Two sliding jaws of a robot gripper run in an open-topped channel, and this part closes it. Take the centre of its underside as the origin, with y along the jaw travel.
- It lies on a body 64 x 100 mm with 3.5 mm corner chamfers, which has M6 threads on 48.5 x 79 mm and two 6 mm pin holes at x ±24.25.
- The jaws, together 37.9 mm wide, slide on its underside.
- Each jaw can push up with 950 N near y ±48.
- It carries a 4 mm pin at the centre that reaches 18.8 mm down into a moving rod.
- At each end a felt frame, 42 mm wide, needs room 2 mm up and 1.6 mm inward.
- Up to 18 mm of height is free, and nothing may stand above the top face.
- Abrasive dust and coolant mist; 400 a year.

The underside is a sliding face in grit and coolant, so the plate is stainless 420. It is milled soft from flat bar, hardened, then ground on both faces and in the pin holes.

Thickness is 5.5 mm. Treat the last 20 mm behind the felt's rebate as a beam between screws 48.5 mm apart. The 950 N then gives 950 x 48.5 / 4 / (20 x 5.5² / 6) = 114 MPa, low for hardened steel. The same thickness gives the centre pin a little over 4 mm of press length.

The pin holes are 0.02 mm under the pin size, so the pins stay in the plate. Countersinks put the M6 heads about 0.7 mm below the top. Their 16 mm mouths just cut the side edges.

The end rebates have 0.5 mm root radii against hardening cracks and a chamfer where the jaws bear.

The part in build123d (millimetres):

```python
"""Top plate."""

from math import radians, tan
from build123d import *

EDGE = 0.5  # chamfer on outside edges
BREAK = 0.3  # chamfer on small edges
ROOT_R = 0.5  # in the inside corners of hardened pieces
WIDTH, LENGTH, CORNER = 64, 100, 3.5
PLATE_T = 5.5
CHANNEL_W = 38
PLATE_PITCH = (48.5, 79)
PLATE_HOLE, PLATE_SINK, SINK_ANGLE = 6.6, 16, 120  # a flat cone opens each countersink above the head
PLATE_HEAD = 13.44
HEAD_SUNK = (PLATE_SINK - PLATE_HEAD) / 2 / tan(radians(SINK_ANGLE / 2))
DOWEL_D = 6
PIN_D = 4
PRESS = 0.02
WIPER_BAND = 2
WIPER_R = 2.5
REBATE_DEPTH = 1.6  # a cover screwed over the end squeezes the 2 mm thick felt by 20 %
REBATE_W = CHANNEL_W + 2 * WIPER_BAND
BASE = Plane((0, 0, 0), x_dir=(1, 0, 0), z_dir=(0, 0, -1))


def grid(across, along, centre=(0, 0)):
    """The four corners of a hole pattern."""
    return [(centre[0] + i * across / 2, centre[1] + j * along / 2) for i, j in ((-1, -1), (1, -1), (1, 1), (-1, 1))]


PLATE_SCREWS = grid(*PLATE_PITCH)
PLATE_DOWELS = [(side * PLATE_PITCH[0] / 2, 0) for side in (-1, 1)]


def octagon(w, h, corner):
    """A rectangle with chamfered corners, anticlockwise."""
    x, y = w / 2, h / 2
    return [(-x + corner, -y), (x - corner, -y), (x, -y + corner), (x, y - corner),
            (x - corner, y), (-x + corner, y), (-x, y - corner), (-x, -y + corner)]


with BuildPart() as plate:
    with BuildSketch():
        Polygon(*octagon(WIDTH, LENGTH, CORNER), align=None)
    extrude(amount=PLATE_T)
    rims = plate.edges().group_by(Axis.Z)
    chamfer(rims[0] + rims[-1], EDGE)
    # Rebates for the wipers' upper bands, chamfered where the jaws bear
    with BuildSketch() as rebates:
        with Locations((0, -LENGTH / 2 - WIPER_R), (0, LENGTH / 2 + WIPER_R)):
            RectangleRounded(REBATE_W + WIPER_R, 2 * (REBATE_DEPTH + WIPER_R), WIPER_R)
    extrude(amount=WIPER_BAND, mode=Mode.SUBTRACT)
    with BuildSketch():
        offset(rebates.sketch, BREAK, mode=Mode.ADD)
    extrude(amount=EDGE, taper=45, mode=Mode.SUBTRACT)
    roots = plate.edges().filter_by_position(Axis.Z, WIPER_BAND, WIPER_BAND).filter_by(lambda edge: abs(edge.center().Y) < LENGTH / 2 - BREAK / 10)
    fillet(roots, ROOT_R)
    with Locations(Plane.XY.offset(PLATE_T)):
        with Locations(*PLATE_SCREWS):
            CounterSinkHole(PLATE_HOLE / 2, PLATE_HEAD / 2 + HEAD_SUNK, counter_sink_angle=90)
            CounterSinkHole(PLATE_HOLE / 2, PLATE_SINK / 2, counter_sink_angle=SINK_ANGLE)
    # Dowels and centre pin go in from below
    with Locations(BASE):
        with Locations(*PLATE_DOWELS):
            CounterSinkHole((DOWEL_D - PRESS) / 2, (DOWEL_D - PRESS) / 2 + BREAK, counter_sink_angle=90)
        CounterSinkHole((PIN_D - PRESS) / 2, (PIN_D - PRESS) / 2 + BREAK, counter_sink_angle=90)

result = plate.part
```
